- Carries exhaust at about 550 °C from a bellows above a turbocharger, round a right angle, into a level catalyst.
- Datum: the centre of the bellows' upper end, which faces up. The catalyst's inlet is centred 250 mm higher and 320 mm along, and faces back toward the riser.
- Both neighbours have 88.9 mm tube ends, butted and held by band clamps 60 wide, half on each tube.
- A 4 mm hanger plate is welded under the level run, 210 to 214 along. It needs straight tube.
- The roof's lining lies about 140 above the level run's axis; 12 mm of wrap goes round the pipe.
- It shakes with the engine. 1,200 a year.

One bent tube does this without a weld in the gas path. Stainless 304 stands the heat bare.

The bend radius is the main choice. The upright leg is 250 and its clamp needs 30 straight, so the radius can't pass 220. The hanger needs straight tube from 210 along. Three diameters, 267, is therefore out. Two diameters, 177.8, leaves 72 straight below and 142 along, and the hanger sits 32 past the bend.

Bending that tightly thins the outside of the bend to about 177.8 / 222 = 0.8 of the wall. I start with 3 mm, so about 2.4 remains where heat and shaking act together. A mandrel keeps the tube round.

The ends are cut square at 88.9 outside, for the band clamps. With its wrap, the pipe reaches 56 above its axis, well below the lining.

The model, in CadQuery:

```python
"""Exhaust riser."""

import cadquery as cq

SAE_X = 1560
RISER_X = 150
EXHAUST_D = 88.9
EXHAUST_Z = 1480
RISER_TUBE = (EXHAUST_D, 2 * EXHAUST_D, 3)
BELLOWS_L = 130
CATALYST_X = (2030, 2400)
BELLOWS_Z = (1100, 1100 + BELLOWS_L)


def bent_tube(run, rise, d, radius, wall):
    """A tube that rises along z, then runs along x, bent to a centre-line radius."""
    line = (
        cq.Workplane("XZ")
        .moveTo(0, 0)
        .lineTo(0, rise - radius)
        .tangentArcPoint((radius, rise), relative=False)
        .lineTo(run, rise)
    )
    return cq.Workplane("XY").circle(d / 2).circle(d / 2 - wall).sweep(line)


RISER_PIPE = (CATALYST_X[0] - (SAE_X + RISER_X), EXHAUST_Z - BELLOWS_Z[1])

result = bent_tube(*RISER_PIPE, *RISER_TUBE)
```
